Where a motor's coils leave the stator they cross in two layers, one leaning each way, and wires of different phases would touch without something between them. Measured from the shaft's axis, the inner layer ends at radius 35.7 mm and the outer begins at 36.3 mm; they cross over a length of 13 mm, starting 3 mm beyond the stack. The piece must be threaded in while the coils are still loose, will be varnished in place, and sees 230 V drive pulses and 140 C. There is one at each end of the stator, so 6,000 a year.

The room is a ring-shaped gap 0.6 mm wide. A strip of aramid card 0.25 mm thick fits it with space for varnish on both sides, and stands 140 C.

A closed ring could not be worked in between the coils, so the piece is an open strip, curled to an inside radius of 36 mm. It can be sprung open and fed round. The curl turns through 359.5 degrees, which leaves a slit of about 0.3 mm where the ends meet: they butt without overlapping, because a double thickness would take most of the gap. Varnish has to fill that slit.

The strip is 13 mm wide, exactly the stretch where the layers cross. It is cut with square ends on a steel-rule die and curled hot over a form, so it keeps to its radius until the varnish sets.

The part in CadQuery (millimetres):

```python
"""Phase separator."""

import cadquery as cq

PAPER = 0.25
LAYER_SPLIT = 36
SEPARATOR_TURN = 359.5
COIL_SLANT = 13


separator = (
    cq.Workplane("XZ")
    .moveTo(LAYER_SPLIT, 0)
    .rect(PAPER, COIL_SLANT, centered=False)
    .revolve(SEPARATOR_TURN, (0, 0, 0), (0, 1, 0))
)

result = separator
```
